Users plug their cords into this plate, the front of a drawer in a fibre panel. Datum: centre of width, front face, underside of the drawer's floor (1.2 mm thick).

- Holds 48 SC adapters from the front. Each has a body 9.3 x 12.8 mm, a flange 22 mm high and two M2 screws 18 mm apart, one above the other. Standard opening 9.6 x 13.2 mm after finishing.
- Fingers must grip one plug between its neighbours.
- Drawer sides: inner faces 398.8 mm apart; M3 screws from outside at y 16, z 67.
- Six M3 studs rise through the floor at x ±35, ±105 and ±175, y 17.
- The cover's edge passes above at z 79.9. In front, a shelf's lip reaches z 12.
- A plug may be pushed with 30 N at any port.
- Indoors, black finish; 3,000 a year.

Two rows of 24 fit the width at 15.4 mm pitch, with 6.1 mm between adapters for fingertips. The rows lie at z 26 and 59, so the lower plugs pass above the shelf's lip.

The plate is 2 mm DC01, laser cut, folded back on all four edges and powder coated. The thickness gives an M2 thread-forming screw five threads, so the 96 pilot holes of 1.8 mm are neither tapped nor masked. Each opening is cut 0.14 mm larger both ways, because the powder takes 0.07 mm from every edge.

Between openings only 5.7 mm of metal remains. A 30 N push on a lower port puts about 67 MPa into the two webs beside it, within DC01's 140 MPa. The 12 mm top flange carries the push across to the sides. The 35 mm lower flange sits on the floor over the studs, and the side flanges hold clinch nuts. The top edge, at z 78.7, clears the cover by 1.2 mm.

The model, in FreeCAD:

```python
"""Adapter plate."""

import FreeCAD as App
import Part
from FreeCAD import Vector

SIDES = (-1, 1)
sheet, heavy, coat = 1.2, 2, 0.07  # the drawer is of the thin sheet, this plate of the heavy one
bend_r = 1.2
relief, corner_gap = 3, 0.5  # where two bends meet
nest = 0.3  # play a side between nested folds, for the coat and the bend tolerance
M2 = 2
M3 = 3
M4 = 4
clear_d = {M2: 2.3, M3: 4, M4: 5}  # wide enough to set folded and coated pieces
pilot_d = {M2: 1.8, M4: 3.3}  # M2 forms its own thread, M4 is tapped
clinch_hole = {M3: 4.2, M4: 5.4}
width = 430
slide_t = 12.7
slide_tab = 0.5  # the drawer runs on ball slides, whose sprung mounting tabs suit a side space of 12.7 to 13.5
drawer_w = width - 2 * (sheet + slide_t + slide_tab)
inside_w = drawer_w - 2 * sheet
plate_w, plate_h = inside_w - 2 * nest, 77.5
plate_flange, plate_top_flange, plate_screw_y, plate_screw_z = 35, 12, 16, 67
shelf_stud_x, shelf_stud_y = (35, 105, 175), 17
columns, port_pitch, rows = 24, 15.4, (26, 59)
sc_cutout = (9.6, 13.2)
sc_screw_pitch = 18

ports = [((i - (columns - 1) / 2) * port_pitch, z) for z in rows for i in range(columns)]
port_screws = [(x, z + s * sc_screw_pitch / 2) for x, z in ports for s in SIDES]
shelf_studs = [(s * x, shelf_stud_y) for s in SIDES for x in shelf_stud_x]


def block(length, breadth, bottom, top, radius):
    """A block centred on the Z axis, with its four bottom edges rounded."""
    box = Part.makeBox(length, breadth, top - bottom, Vector(-length / 2, -breadth / 2, bottom))
    edges = [e for e in box.Edges if e.CenterOfMass.z < bottom + 0.01]
    return box.makeFillet(radius, edges)


def pan(length, breadth, high, thick=sheet):
    """A sheet with four sides folded up; the corners are relieved and left open."""
    notch, slit = 2 * (relief + thick - sheet), 2 * (thick + corner_gap)
    outside = block(length, breadth, 0, high, bend_r + thick)
    inside = block(length - 2 * thick, breadth - 2 * thick, thick, high, bend_r)
    corners = []
    for x in (-length / 2, length / 2):
        for y in (-breadth / 2, breadth / 2):
            for side, reach in ((notch, notch / 2), (slit, high)):
                corner = Vector(x - side / 2, y - side / 2, -reach)
                corners.append(Part.makeBox(side, side, 2 * reach, corner))
    return outside.cut(inside).cut(corners)


plate = pan(plate_w, plate_h, plate_flange, heavy)
plate.rotate(Vector(0, 0, 0), Vector(1, 0, 0), -90)
plate.translate(Vector(0, 0, sheet + plate_h / 2))

top_trim = Part.makeBox(
    plate_w,
    plate_flange,
    2 * heavy,
    Vector(-plate_w / 2, plate_top_flange, sheet + plate_h - heavy),
)
cutout_w, cutout_h = sc_cutout[0] + 2 * coat, sc_cutout[1] + 2 * coat
cutouts = [
    Part.makeBox(cutout_w, heavy, cutout_h, Vector(x - cutout_w / 2, 0, z - cutout_h / 2))
    for x, z in ports
]
pilots = [
    Part.makeCylinder(pilot_d[M2] / 2, heavy, Vector(x, 0, z), Vector(0, 1, 0))
    for x, z in port_screws
]
plate_screws = Part.makeCylinder(
    clinch_hole[M3] / 2,
    drawer_w,
    Vector(-drawer_w / 2, plate_screw_y, plate_screw_z),
    Vector(1, 0, 0),
)
stud_holes = [
    Part.makeCylinder(clear_d[M3] / 2, 2 * heavy, Vector(x, y, 0)) for x, y in shelf_studs
]

result = plate.cut(top_trim).cut(cutouts).cut(pilots).cut(plate_screws).cut(stud_holes)
Part.show(result)
```
